Two small fixed rollers carry the front of a weighing platform. Each runs between a pair of these cheeks, which pass the load from the platform's steel floor to the axle. Dimensions are from the axle's centre.
- Axle: an M6 bolt through a sleeve 18 mm long; the roller is 30 mm in diameter.
- Platform floor: 2.28 mm steel, underside 7 mm above the axle, with a window 32.4 mm long and 23 mm wide over each roller.
- The ground is 15 mm below the axle; stay at least 5 mm clear of it.
- Load: up to 1,040 N on one roller when an adult stands over a corner, so 520 N a cheek.
- Wet mopping.
- 1,200 a year.

The load should reach the cheek by contact, not through a weld. So the profile has a shoulder 8 mm long on each side, on which the platform's floor lies. A 32 mm wide head goes up through the window and stands 5.7 mm above the floor, where it is welded.

One flat laser-cut piece of 2.28 mm S235 does this without a bend, and matches the floor's thickness for welding. At the axle, 520 N on 6 × 2.28 mm is 38 MPa, which is low.

Below the 6.6 mm hole there are 5.7 mm of metal, and the foot ends 6 mm above the ground. Its lower corners slope up toward the shoulders. The outline is symmetrical, so one part fits all four places. It is zinc plated together with the platform.

The model, in OpenSCAD:

```openscad
// Roller cheek. The pan lies on its shoulders, and its top is welded in the pan's window, one on each side of a roller; the axle is the z axis.

$fn = 96;

ROLLER_D = 30; // wheel diameter
CLEAR = 6.6; // clearance hole of the M6 axle bolt
OUTRIGGER_Z = 6;
PAN_T = 2.28;
PAN_Z = 22;
CHEEK_L = 32;
CHEEK_LAP = 8;
CHEEK_H = 8;

half = CHEEK_L / 2;
shoulder = PAN_Z - ROLLER_D / 2;
foot = OUTRIGGER_Z - ROLLER_D / 2;

module cheek() {
    linear_extrude(PAN_T)
        difference() {
            polygon([
                [-6, foot],
                [6, foot],
                [half + CHEEK_LAP, 3],
                [half + CHEEK_LAP, shoulder],
                [half, shoulder],
                [half, shoulder + CHEEK_H],
                [-half, shoulder + CHEEK_H],
                [-half, shoulder],
                [-half - CHEEK_LAP, shoulder],
                [-half - CHEEK_LAP, 3]
            ]);
            circle(d = CLEAR);
        }
}

cheek();
```
